- Two of these stand on a robot's scrubbing deck and link it to its lifting arms. 600 a year.
- Datum: the deck's roof, 3 mm stainless sheet, directly under the pivots. The roof's front edge is 47 mm ahead.
- Two arms turn on shoulder screws with M8 threads, 31.8 and 91.8 mm above the roof, one straight over the other. The arms run along one side on flanged bushes, 1.1 mm off the left tower and 4.1 mm off the right one, where they float 3 mm either way on longer screws; a thin nut locks each screw on the other.
- Raised, the deck leaves about 150 mm above its roof.
- Worst load: the deck hits a sill, and each tower takes 640 N rearward at floor level, 129 mm below the roof.
- Constant spray of water and detergent.

The sill load turns into a couple at the pivots: 640 × 160.8 / 60 = 1,715 N on the upper one. At the lower pivot the plate then carries 1,715 × 60 = 103 N m. It is 58 mm wide there, so a 6 mm plate sees about 30 MPa. Strength is no problem; the 6 mm is there to give the M8 threads nearly five turns, backed by the lock nuts.

The plate tapers from a 70 mm foot to 30 mm at the top. The long foot spreads the load along the thin roof sheet it is welded to. It ends 16 mm above the upper pivot's centre, which puts the top at 108 mm, clear of the 150 mm limit.

It is laser-cut from stainless 304, to match the deck in the weld and in the wet, and tapped after welding so that the threads line up.

The model, in build123d:

```python
"""Deck tower, drawn at y = 0 but otherwise placed as on the robot with its deck lowered: z counts up from the floor, so the deck's roof lies at z = 129; x counts rearward from the drive wheels' axle, so the pivots lie at x = -352."""

import math
from build123d import *

CHEEK = 6
ARM = 210
ARM_DROP = 8
ARM_PITCH = 60
ARM_RUN, ARM_FALL = ARM * math.cos(math.radians(ARM_DROP)), ARM * math.sin(math.radians(ARM_DROP))
SHROUD_TOP = 129
DECK_PIVOT = (-560, 190)
YOKE_PIVOT = (75, 191)


def holes(d, points):
    with Locations(*points):
        Circle(d / 2, mode=Mode.SUBTRACT)


def outline(corners, r=0):
    """A polygon; a corner may carry its own radius as a third number."""
    face = Face(Wire.make_polygon([c[:2] for c in corners]))
    face = face if face.normal_at().Z > 0 else Face(Wire.make_polygon([c[:2] for c in corners[::-1]]))
    for x, y, *own in corners:
        if radius := (own[0] if own else r):
            face = face.fillet_2d(radius, [face.vertices().sort_by_distance((x, y, 0))[0]])
    return face


DECK_FIXED = [(DECK_PIVOT[0], DECK_PIVOT[1] + k * ARM_PITCH) for k in (0, 1)]
YOKE_FIXED = [(YOKE_PIVOT[0], YOKE_PIVOT[1] + k * ARM_PITCH) for k in (0, 1)]
DECK_MOVING, CARRIER_MOVING = ([(x + ARM_RUN, z - ARM_FALL) for x, z in fixed] for fixed in (DECK_FIXED, YOKE_FIXED))


def flat_plate(face, t, *drilled):
    """A plate that stands in x and z, from y = 0 to t, with (diameter, points) holes."""
    with BuildPart() as plate:
        with BuildSketch(Plane.XZ):
            add(face)
            for d, points in drilled:
                holes(d, points)
        extrude(amount=-t)
    return plate.part


pivots = DECK_MOVING
foot = SHROUD_TOP

x, top = pivots[1]

result = flat_plate(outline([(x - 26, foot), (x + 44, foot), (x + 14, top + 16, 10), (x - 16, top + 16, 10)]), CHEEK, (8, pivots))
```
